Inside an electric leg this part joins a servo motor to the thrust bearings of its screw and carries up to 1,800 N along the axis. Measured up from the motor's face (pilot 50 mm, 3 mm high, four M5 screws on 70 mm), a coupling of 29 mm diameter fills 6 to 39 mm and has a clamp screw near its top, two bearings of 8 × 22 × 7 mm stand from 46 to 60 mm, each up to 0.25 mm under its width, with a locknut of 15 mm below them and a retainer on top with four M3 screws on 28 mm, and the barrel's foot offers a flat face at 21 mm with M4 threads at ±9 and ±34.5 mm and a centring bore of 37 mm from 46 to 52.5 mm. All this lies in an 80 mm bore with a circuit board, 42 mm wide and 6 mm high with its sockets, held by two M3 screws 34 mm apart; 180 a year, and the motor's earth must reach the barrel.

Screw and motor must line up within what the coupling forgives, so one piece carries both. It is turned from 6061: first the motor's side, then neck and bearing seat in one chucking, so that the bearings run true to the barrel.

A 79 mm flange, 21 mm thick, fills the space between motor and barrel. From it rises a hollow neck, 40 mm outside and 32 mm inside, round the coupling. A 6 mm hole lets a key reach the upper clamp.

The bearings rest on a shoulder 3 mm thick with an 18 mm hole, through which the locknut passes. In shear it sees the load and the pull of the retainer's four screws, about 1,700 N each at 1 N m: (1,800 + 4 × 1,700) / (π × 22 × 3) = 41 MPa, about a quarter of the 160 MPa at which 6061-T6 yields in shear. The neck ends 0.9 mm below the bearings' top, more than the 0.5 mm that two narrow ones can lack, so the retainer always clamps them.

A flat 30.5 mm from the axis seats the board; with its sockets it then reaches 39 mm out, inside the 40 mm of the bore. The part is left bare, to carry the earth.

The model, in OpenSCAD:

```openscad
// Motor adapter. It takes the motor (pilot 50, four M5 on 70), the coupling and the thrust bearings.
// z counts up from the foot of the motor's housing, 94 below the motor's face

$fn = 96;
eps = 0.01;

SLIP = 0.06;  // play of a spigot, off the shaft
LEAD_IN = 0.5;
EDGE = 0.3;
PITCH = [[3, 0.5], [4, 0.7], [5, 0.8], [6, 1], [8, 1.25]];
CLEAR = [[3, 3.4], [4, 4.5], [5, 5.5], [6, 6.6], [8, 9]];
DRILL_POINT = 140;
NIP = 0.9;  // a bearing cap stands so far off its housing, and so clamps the rings of a matched set, each up to 0.25 under its width (ISO 492)
TUBE_BORE = 37;
TUBE_FOOT_Z = 146.5;
MOTOR_FACE_Z = 94;
MOTOR_PILOT_D = 50;
MOTOR_PCD = 70;
MOTOR_THREAD = 10.5;
ADAPTER_D = 79;
ADAPTER_TOP_Z = 115;
ADAPTER_FLAT = 30.5;
ADAPTER_WEB_Z = 105;
BOARD_RELIEF = 1;
ADAPTER_SCREW_X = 9;
ADAPTER_SCREW_Y = 34.5;
LANTERN_D = 40;
LANTERN_TOP_Z = 134;
LANTERN_BORE = 32;
SHOULDER_Z = 137;
SHOULDER_BORE = 18;
THRUST_BEARING = [8, 22, 7];  // 708
THRUST_Z = 140;
RETAINER_Z = THRUST_Z + 2 * THRUST_BEARING[2];
ADAPTER_END_Z = RETAINER_Z - NIP;
RETAINER_D = 36.5;
RETAINER_PCD = 28;
RETAINER_THREAD = 7;
COUPLING_Z = 100;
COUPLING_L = 33;
COUPLING_HUB = 9;
CLAMP_AT = 10;
KEY_HOLE_D = 6;
KEY_HOLE_Z = COUPLING_Z + COUPLING_L - COUPLING_HUB / 2;
BOARD_SCREW_X = 17;
BOARD_SCREW_Z = 110;
BOARD_THREAD = 5.5;

// The corners [r, z] of a half section that is given as [diameter, z] or [diameter, z, chamfer].
function contour(section) =
    let (n = len(section), points = [for (c = section) [c[0] / 2, c[1]]])
    [for (k = [0 : n - 1])
        let (here = points[k], c = section[k])
        each len(c) == 2
            ? [here]
            : [for (other = [points[(k + n - 1) % n], points[(k + 1) % n]])
                here + (other - here) * c[2] / norm(other - here)]];

function point_length(d) = d / 2 / tan(DRILL_POINT / 2);

function drilled_depth(size, depth) = depth + 2 * lookup(size, PITCH);

function circle_of(pcd, count, start = 0) =
    [for (k = [0 : count - 1]) pcd / 2 * [cos(start + 360 * k / count), sin(start + 360 * k / count)]];

// Holes run along -z from their mouth at z = 0.
module plain_hole(d, depth) {
    translate([0, 0, -depth - eps])
        cylinder(d = d, h = depth + 2 * eps);
}

module tapped_hole(size, depth, mouth = EDGE) {
    core = size - lookup(size, PITCH);
    floor_z = drilled_depth(size, depth);
    rotate_extrude()
        polygon([
            [0, eps],
            [size / 2 + mouth, eps],
            [size / 2 + mouth, 0],
            [size / 2, -mouth],
            [size / 2, -depth],
            [core / 2, -depth],
            [core / 2, -floor_z],
            [0, -floor_z - point_length(core)]
        ]);
}

module on_top(points, z) {
    for (p = points)
        translate([p[0], p[1], z])
            children();
}

module beneath(points, z) {
    for (p = points)
        translate([p[0], p[1], z])
            rotate([180, 0, 0])
                children();
}

MOTOR_HOLES = circle_of(MOTOR_PCD, 4, 45);
ADAPTER_HOLES = [for (i = [-1, 1], j = [-1, 1]) [i * ADAPTER_SCREW_X, j * ADAPTER_SCREW_Y]];
RETAINER_HOLES = circle_of(RETAINER_PCD, 4, 45);
ADAPTER = [
    [MOTOR_PILOT_D, MOTOR_FACE_Z, LEAD_IN],
    [ADAPTER_D, MOTOR_FACE_Z, LEAD_IN],
    [ADAPTER_D, ADAPTER_TOP_Z, LEAD_IN],
    [LANTERN_D, ADAPTER_TOP_Z],
    [LANTERN_D, LANTERN_TOP_Z - 1.5],
    [TUBE_BORE - SLIP, LANTERN_TOP_Z],
    [TUBE_BORE - SLIP, TUBE_FOOT_Z - 1],
    [RETAINER_D, TUBE_FOOT_Z],
    [RETAINER_D, ADAPTER_END_Z, LEAD_IN],
    [THRUST_BEARING[1], ADAPTER_END_Z, EDGE],
    [THRUST_BEARING[1], THRUST_Z],
    [SHOULDER_BORE, THRUST_Z],
    [SHOULDER_BORE, SHOULDER_Z],
    [LANTERN_BORE, SHOULDER_Z],
    [LANTERN_BORE, ADAPTER_WEB_Z, LEAD_IN],
    [MOTOR_PILOT_D, ADAPTER_WEB_Z]
];

module adapter() {
    difference() {
        rotate_extrude($fn = 192)
            polygon(contour(ADAPTER));

        // the board's seat
        translate([ADAPTER_FLAT, -ADAPTER_D / 2, MOTOR_FACE_Z - eps])
            cube([ADAPTER_D, ADAPTER_D, ADAPTER_TOP_Z - MOTOR_FACE_Z + 2 * eps]);

        // clears the board's copper
        translate([ADAPTER_FLAT - BOARD_RELIEF, -ADAPTER_D / 2, MOTOR_FACE_Z - eps])
            cube([ADAPTER_D, ADAPTER_D, ADAPTER_WEB_Z - MOTOR_FACE_Z + eps]);

        beneath(MOTOR_HOLES, MOTOR_FACE_Z)
            tapped_hole(5, MOTOR_THREAD);

        beneath(ADAPTER_HOLES, MOTOR_FACE_Z)
            plain_hole(lookup(4, CLEAR), ADAPTER_TOP_Z - MOTOR_FACE_Z);

        on_top(RETAINER_HOLES, ADAPTER_END_Z)
            tapped_hole(3, RETAINER_THREAD);

        for (side = [-1, 1])
            translate([ADAPTER_FLAT, side * BOARD_SCREW_X, BOARD_SCREW_Z])
                rotate([0, 90, 0])
                    tapped_hole(3, BOARD_THREAD);

        // for the key of the coupling's clamp
        translate([LANTERN_D / 2, CLAMP_AT, KEY_HOLE_Z])
            rotate([0, 90, 0])
                plain_hole(KEY_HOLE_D, LANTERN_D / 2 - 6);
    }
}

adapter();
```
